This piece holds the upright steering axis of a rover's end wheel on a beam and keeps sand off its gears; we need 4 a year. Heights count from the lower face of the axis's 40 x 65 x 10 mm crossed roller bearing: a 45 x 52 x 4 seal lies at -6 to -2, a gear 127.5 across at 15 to 27, and a flat lid with the motor at 34. The pinion, 25 across, stands 73.75 from the axis, 62° round from the beam, on a 28 x 7 bearing that starts at 2.5. A clamp ring, 86 across with eight 4.5 holes on 74, holds the main bearing down. The 35 mm round beam leaves radially at height 13, its end 70 from the axis, and a yoke turns at -9.6. The wheel brings 800 N upward and a 320 N m tilting moment.

Bearing seats, gear case and beam socket must keep their places to each other, so I mill them in one block of 6061-T6. Four a year would not repay a casting pattern.

The case is bored to 130 mm, 1.25 mm clear of the gear all round, with a 2 mm wall. A lobe encloses the pinion.

The floor stops 0.5 mm below the top of the main bearing, so the clamp ring bears on the bearing and not on the housing. Tilting and the upward load pull the worst clamp screw with 2 x 320 / (8 x 0.037) + 800 / 8 = 2.3 kN. An 84 mm boss under the case floor gives the M4 threads their 9 mm of depth.

The beam's socket is 40 mm deep and 35.1 mm wide, which leaves 0.05 mm all round for adhesive. An upright M5 bolt crosses it as a second hold. The underside ends at -8, 1.6 mm above the yoke.

The model, in build123d:

```python
"""Steering housing. z = 0 lies 68 below the main bearing's lower face, where the brief's heights start; the beam leaves along +x."""

import math
from build123d import *

LEAD = 0.5  # lead-in chamfer
PITCH = {3: 0.5, 4: 0.7, 5: 0.8, 6: 1, 8: 1.25}
CLEAR = {3: 3.4, 4: 4.5, 5: 5.5, 6: 6.6, 8: 8.5}
STEER_BEARING = (40, 65, 10)
HUB_SEAL = (45, 52, 4)
STEER_BEARING_Z = 68
STEER_TOP = 102
CASE_BOTTOM = 74
LOBE_BOTTOM = 68
STEER_BOTTOM = 60
CLAMP_Z = STEER_BEARING_Z + STEER_BEARING[2]
STEER_FLOOR = CLAMP_Z - 0.5  # the clamp bears on the split outer ring alone
MODULE = 1.25
GEAR_TEETH = 100
PINION_TEETH = 18
STEER_SHOULDER = 56
PINION_AT = MODULE * (GEAR_TEETH + PINION_TEETH) / 2
PINION_ANGLE = 62
PINION_BEARING, PINION_RELIEF = (15, 28, 7), 23  # 61902: it shares the teeth's push with the gearhead's own bearings
PINION_Z = STEER_FLOOR - PINION_BEARING[2]
CASE_R, CASE_BORE, LOBE_R, LOBE_BORE, CASE_BOSS = 67, 65, 19, 16, 42
CLAMP_PCD = 74
CLAMP_THREAD = 9
LID_PCD = 138
LID_ANGLES = (32, 95, 150, 205, 260, 320)
LUG_R = 5
SOCKET_Z, SOCKET_W, SOCKET_FLOOR, SOCKET_MOUTH, SOCKET_BOLT = 81, 42, 70, 110, 92
BEAM_D = 35
BOND = 0.05
X = Vector(1, 0, 0)
ON, UNDER = (Align.CENTER, Align.CENTER, Align.MIN), (Align.CENTER, Align.CENTER, Align.MAX)


def circle_of(pcd, count, start=0):
    """Points of a bolt circle."""
    return [(pcd / 2 * math.cos(a), pcd / 2 * math.sin(a)) for a in (math.radians(start + 360 * k / count) for k in range(count))]


def on_face(points, z, down=False):
    """Places on a face at height z that looks up, or down."""
    return [Location((x, y, z), (180 * down, 0, 0)) for x, y in points]


def facing(point, way):
    """A place whose z looks that way."""
    return Plane(point, z_dir=way).location


def drill(places, d, depth):
    with Locations(*places):
        Cylinder(d / 2, depth, align=UNDER, mode=Mode.SUBTRACT)


def tap_blind(places, d, depth):
    """Thread to depth, drilled three pitches further."""
    drill(places, d, depth)
    drill(places, d - PITCH[d], depth + 3 * PITCH[d])


def lead_in(places, d):
    with Locations(*places):
        Cone(d / 2, d / 2 + LEAD, LEAD, align=UNDER, mode=Mode.SUBTRACT)


CLAMP_BOLTS = circle_of(CLAMP_PCD, 8, 22.5)
LID_BOLTS = [circle_of(LID_PCD, 1, a)[0] for a in LID_ANGLES]
PINION_XY = circle_of(2 * PINION_AT, 1, PINION_ANGLE)[0]


def case_boss():
    with BuildSketch(Plane.XY.offset(STEER_BOTTOM)) as sketch:
        Circle(CASE_BOSS)
        Rectangle(SOCKET_MOUTH, SOCKET_W, align=(Align.MIN, Align.CENTER))
        fillet(sketch.vertices().filter_by(lambda v: 0 < v.X < CASE_BOSS), 8)
    return sketch.sketch


def case_outline(lobe):
    """The gear case seen from above, with the pinion's lobe and the lugs for its lid."""
    with BuildSketch() as outline:
        Circle(CASE_R)
        with Locations(PINION_XY):
            Circle(lobe)
        with Locations(*LID_BOLTS):
            Circle(LUG_R)
    return outline.sketch


def root_corners(outline):
    return outline.vertices().filter_by(lambda v: abs(math.hypot(v.X, v.Y) - CASE_R) < 0.01)


middle = [(0, 0)]
with BuildPart() as housing:
    with BuildSketch(Plane.XY.offset(CASE_BOTTOM)) as outline:
        add(case_outline(LOBE_R))
        Rectangle(SOCKET_MOUTH, SOCKET_W, align=(Align.MIN, Align.CENTER))
        fillet(root_corners(outline), 6.5)
    extrude(amount=STEER_TOP - CASE_BOTTOM)
    extrude(case_boss(), amount=CASE_BOTTOM - STEER_BOTTOM)
    with Locations((*PINION_XY, LOBE_BOTTOM)):
        Cylinder(LOBE_R - 1, CASE_BOTTOM - LOBE_BOTTOM, align=ON)
    top = on_face(middle, STEER_TOP)
    drill(top, 2 * CASE_BORE, STEER_TOP - STEER_FLOOR)
    for d, floor in ((2 * LOBE_BORE, STEER_FLOOR), (PINION_BEARING[1], PINION_Z), (PINION_RELIEF, PINION_Z - 0.5)):
        drill(on_face([PINION_XY], STEER_TOP), d, STEER_TOP - floor)
    lead_in(on_face([PINION_XY], STEER_FLOOR), PINION_BEARING[1])
    drill(top, STEER_BEARING[1], STEER_TOP - STEER_BEARING_Z)
    drill(top, STEER_SHOULDER, STEER_TOP - STEER_BEARING_Z + 1)
    drill(top, HUB_SEAL[1], STEER_TOP - STEER_BOTTOM)
    lead_in(on_face(middle, STEER_FLOOR), STEER_BEARING[1])
    lead_in(on_face(middle, STEER_BOTTOM, True), HUB_SEAL[1])
    tap_blind(on_face(CLAMP_BOLTS, STEER_FLOOR), 4, CLAMP_THREAD)
    tap_blind(on_face(LID_BOLTS, STEER_TOP), 3, 7)
    mouth = [facing((SOCKET_MOUTH, 0, SOCKET_Z), X)]
    drill(mouth, BEAM_D + 2 * BOND, SOCKET_MOUTH - SOCKET_FLOOR)
    lead_in(mouth, BEAM_D + 2 * BOND)
    drill(on_face([(SOCKET_BOLT, 0)], STEER_TOP), CLEAR[5], STEER_TOP - STEER_BOTTOM)

result = housing.part
```
